A safety pin on an excavator quick coupler is pushed in by hand and must not shake out. It carries a flat flag, 12 mm thick, which drops over this stud and is kept there by a spring-ringed linch pin of 4.5 mm diameter. From the outer face of the 12 mm wall that holds the stud, the flag lies between 12 and 24 mm out, and its hole is 13 mm. The linch pin has to go in lengthwise to the machine. Nothing may stand out more than 37 mm, where the coupler's outer wall ends. The only load is the jolting of about 0.4 kg of pin and flag, outdoors; 600 a year.

With so small a load, the flag's hole sets the size: a 12 mm stud gives 0.5 mm of play all round. It is plain S355 bar, turned, welded into the wall and painted with it.

The length is 47.5 mm. Of this 12 mm fill the wall, and 35.5 stand out, inside the 37 mm limit.

A 5 mm cross hole takes the linch pin, 7 mm from the outer end. That puts it 28.5 mm out from the wall, so the linch pin passes about 2 mm clear of the flag's face, and 4.5 mm of metal remains beyond the hole. The stud has to be turned in its hole before welding, so that the cross hole points lengthwise. Both ends have 1 mm chamfers, which lead the stud into the wall and the flag onto the stud.

CAD program (CadQuery, mm):

```python
"""Keeper stud. Z runs outward from the middle of its length, so the wall's outer face is at z = -11.75; X is lengthwise to the machine."""

import cadquery as cq

PLATE = 12
GUIDE_X = 61
CHEEK_X = GUIDE_X + PLATE
FILLER_X = CHEEK_X + PLATE
KEEPER_D = 12
LOCK_HEAD_T = 12
LINCH_HOLE, LINCH_OFF, LINCH_END = 5, 4.5, 7  # the linch pin's hole, and how far its middle lies from the flag's outer face and from the stud's outer end

FLAG_X = FILLER_X + LOCK_HEAD_T + PLATE
KEEPER_X = FLAG_X + LINCH_OFF
KEEPER_L = KEEPER_X + LINCH_END - CHEEK_X
length = KEEPER_L

stud = (
    cq.Workplane("XY")
    .circle(KEEPER_D / 2)
    .extrude(length / 2, both=True)
    .faces("|Z")
    .edges()
    .chamfer(1)
)
linch_hole = (
    cq.Workplane("YZ", origin=(0, 0, length / 2 - LINCH_END))
    .circle(LINCH_HOLE / 2)
    .extrude(KEEPER_D, both=True)
)

result = stud.cut(linch_hole)
```
